Weld spatter gets into the spherical bearing of a rod end, and the bearing's race needs something to stop it creeping out sideways. One small part on each side should do both.

From the rod end's flat face, zero: a recess 44.2 mm across and 1 mm deep, then a 34.98 mm bore. The race's side lies 5 mm down. Inside it swings a ball of 29 mm sphere with a 24 mm neck that passes through you and ends 1 mm above the face. It tilts up to 6°. A fork cheek rests on the ball's end, so nothing may stand above zero.

Sideways load along the pin is up to 250 N. That makes 1,000 a year.

Each shield is a flanged ring, turned complete from tube. Free-cutting steel 11SMnPb30 machines quickly, which counts at 1,000 a year, and bears hot spatter that would burn a rubber seal.

The spigot is 35.03 mm, 0.05 mm tight in the bore, so the shield needs no screws or clip. It reaches down to 5 mm, where it meets the race and holds it. The flange is 44 mm across and 1 mm thick. It fills the recess flush and covers the joint.

The hole is 28 mm. When the ball tilts 6°, the neck's edge moves out to about 12 × cos 6° + 12 × sin 6° = 13.2 mm radius, which leaves 0.8 mm. A smaller gap would keep out more spatter but risks rubbing. The inner edge has a 1 mm chamfer, which adds clearance to the sphere.

A fork with plain cheeks doesn't clear at 6°. The ball's centre lies 11 mm below the face and its end 12 mm from the centre, and a flat cheek tilts with it. A cheek that reaches the flange's rim touches it at 2.6°, where 11 × cos 2.6° + 22 × sin 2.6° = 12 mm; at 6° it would be 1.2 mm into the rim. A thinner flange is no cure, as the rod end's own face stands just as high. The fork's designer is therefore asked for a spacer 24 mm across and 3 mm thick on each side of the ball, so 30 mm between the cheeks, before the joint is used to 6°. At its round end the rod end's face reaches 27.9 mm from the pin's axis, and a cheek clears it there by 15 − 11 × cos 6° − 27.9 × sin 6° = 1.1 mm. Spacers of 2 mm would leave only 0.1 mm there. Toward the shank the face curves up, so the fork's designer is also asked to end the cheek within 25 mm of the pin's axis, where it clears by 1 mm. The spacers are no wider than the neck, so the shield's 28 mm hole suits them. The model below has only the shield; the spacers and cheeks belong to the fork.

The part in build123d (millimetres):

```python
"""Eye shield.

z = 0 is the flange's outer face (the front), flush with the rod end's flat face; z runs down into the bore.
"""

from build123d import *

PRESS = 0.02  # interference
EDGE = 0.5  # chamfer on edges
LEAD = 1  # chamfer on the hole's inner edge, beside the sphere
EYE_T = 22
BALL_OD = 35
RACE_W = 12
BALL_SEAT_D = BALL_OD - PRESS  # N7; the bearing's race and both shields are pressed into it
SHIELD_D, SHIELD_T, SHIELD_BORE, SHIELD_PRESS = 44, 1, 28, 0.05


def chamfered(outside, bore):
    """Two lists of (diameter, z) or (diameter, z, chamfer), both from front to rear, as (radius, z) with the chamfers drawn."""
    loop = outside + bore[::-1]
    drawn = []
    for before, (d, z, *cut), after in zip(loop[-1:] + loop, loop, loop[1:] + loop[:1]):
        corner = Vector(d / 2, z)
        points = [corner + (Vector(p[0] / 2, p[1]) - corner).normalized() * cut[0] for p in (before, after)] if cut else [corner]
        drawn.append([(p.X, p.Y) for p in points])
    return sum(drawn[:len(outside)], []), sum(drawn[len(outside):], [])[::-1]


def half_section(outside, bore):
    """The sketch that a turned piece is revolved from."""
    outer, inner = chamfered(outside, bore)
    with BuildSketch(Plane.XZ) as section:
        with BuildLine():
            Polyline(*outer, *inner[::-1], close=True)
        make_face()
    return section.sketch


def eye_shield_profile():
    depth = (EYE_T - RACE_W) / 2
    outside = [(SHIELD_D, 0), (SHIELD_D, SHIELD_T), (BALL_SEAT_D + SHIELD_PRESS, SHIELD_T), (BALL_SEAT_D + SHIELD_PRESS, depth, EDGE)]
    return outside, [(SHIELD_BORE, 0, EDGE), (SHIELD_BORE, depth, LEAD)]


with BuildPart() as shield:
    revolve(half_section(*eye_shield_profile()), Axis.Z)

result = shield.part
```
